Each side of a spraying drone carries a boom 0.93 m long, which must hinge upward by 65° from a fore-and-aft frame tube and stop there; one part number should serve both sides, 240 pieces a year. Measured from the axis of the 18 mm tube, along a boom line that rises 4°, the boom's 22 mm barrel ends at 20 mm, and an M5 hinge bolt parallel to the tube stands there, 11 mm above the line, through a boom ear 7 mm thick on one side of the centre plane. The tube has a 3.2 mm cross-hole, 20° above level, 15 mm to one side of the boom on the right and to its other side on the left. The hinge sees about 2 N m from the boom's weight and 3 N from foliage at the tip, in wet chemicals.

A sleeve, a hinge ear and a stop meet here at odd angles, and only 240 are needed a year. Powder-printed PA12 makes that in one piece without tooling.

The sleeve is 26 mm outside and 40 mm long, with an 18.3 mm bore. A 3 N brush at the tip twists it with 3 x 0.93 = 2.8 N m, which the length turns into 70 N at each end.

A 22 mm barrel reaches out to 20 mm and meets the boom's end face. With the bolt above the boom line, the boom's weight closes that joint, so the faces hold the boom up. The ear is 7 mm thick, beside a pocket for the boom's own ear.

A wedge above the sleeve meets the boom when it is raised by 65°.

Two 2.3 mm screw holes cross the sleeve, 15 mm either side of the centre. Each follows the slant of the tube's hole; one is used on the right boom, the other on the left.

The model, in CadQuery:

```python
"""Boom bracket. The origin lies on the boom line, 20 mm out from the tube's axis; x runs out along the boom, y up and square to it, z along the tube."""

import math
import cadquery as cq

DRAFT = 1
PRINT_PLAY = 0.3
LEG_D = 18
LEG_LEAN = 20
BOOM_RISE = 4
BOOM_FOLDS = (20, 332, 630)
LAP_D = 22
LAP_EAR_R = 7
LAP_EAR_T = 7
LAP_PIN = LAP_D / 2 + 0.05
BRACKET_D, BRACKET_L, BRACKET_SCREW = 26, 40, 15
BOOM_RANGES = (65, 180, 180)


def spot(place, x=0, y=0):
    """A point given from a place, in the frame where that place is set."""
    return (place * cq.Location((x, y, 0))).toTuple()[0][:2]


UP = (0, 0, 1)
DOWN = (0, 0, -1)


def drafted(start, heading, d, length, draft):
    """A boss that narrows, or a pocket that widens, from its root."""
    change = length * math.tan(math.radians(draft))
    return cq.Solid.makeCone(d / 2, d / 2 - change, length, cq.Vector(*start), cq.Vector(*heading))


def lap_end(body):
    """The ear of a lap hinge on a barrel that ends at x = 0, with room for its twin's ear and for the bolt."""
    return (
        body.cut(drafted((0, LAP_PIN, 0), DOWN, 2 * LAP_EAR_R + 0.6, LAP_D, -DRAFT))
        .union(drafted((0, LAP_PIN, 0), UP, 2 * LAP_EAR_R, LAP_EAR_T, DRAFT))
        .cut(drafted((0, LAP_PIN, LAP_EAR_T), UP, 11.5, LAP_D, -DRAFT))
        .cut(cq.Workplane("XY", origin=(0, LAP_PIN, 0)).circle(5.2 / 2).extrude(LAP_EAR_T))
    )


screw_angle = math.radians(LEG_LEAN - BOOM_RISE)
BRACKET_SCREW_WAY = (math.cos(screw_angle), math.sin(screw_angle), 0)

bar = (-BOOM_FOLDS[0], 0, 0)
stop = cq.Location((0, LAP_PIN, 0), (0, 0, 1), BOOM_RANGES[0] - 90) * cq.Location((-0.05, 0, 0))

bracket = cq.Workplane("YZ", origin=bar).circle(LAP_D / 2).extrude(BOOM_FOLDS[0])
bracket = bracket.union(cq.Workplane("XY", origin=bar).circle(BRACKET_D / 2).extrude(BRACKET_L / 2, both=True))

# stops the raised boom
bracket = bracket.union(
    cq.Workplane("XY")
    .polyline([
        spot(stop, 0, -2),
        spot(stop, 0, 11),
        spot(stop, -5, 11),
        (bar[0] - 3, BRACKET_D / 2 - 1),
        (bar[0] - 3, LAP_PIN - 2),
    ])
    .close()
    .extrude(LAP_EAR_T)
)
bracket = lap_end(bracket)

# a through bore with a lead-in at each end
bore_r, half, size = (LEG_D + PRINT_PLAY) / 2, BRACKET_L / 2, 1
bracket = bracket.cut(
    cq.Workplane("XZ", origin=bar)
    .polyline([
        (0, -half),
        (bore_r + size, -half),
        (bore_r, -half + size),
        (bore_r, half - size),
        (bore_r + size, half),
        (0, half),
    ])
    .close()
    .revolve(360, (0, 0), (0, 1))
)

# one serves the right boom, the other the left
bracket = bracket.cut(
    cq.Workplane(cq.Plane(origin=bar, xDir=UP, normal=BRACKET_SCREW_WAY))
    .pushPoints([(-BRACKET_SCREW, 0), (BRACKET_SCREW, 0)])
    .circle(2.3 / 2)
    .extrude((BRACKET_D + 1) / 2, both=True)
)

result = bracket
```
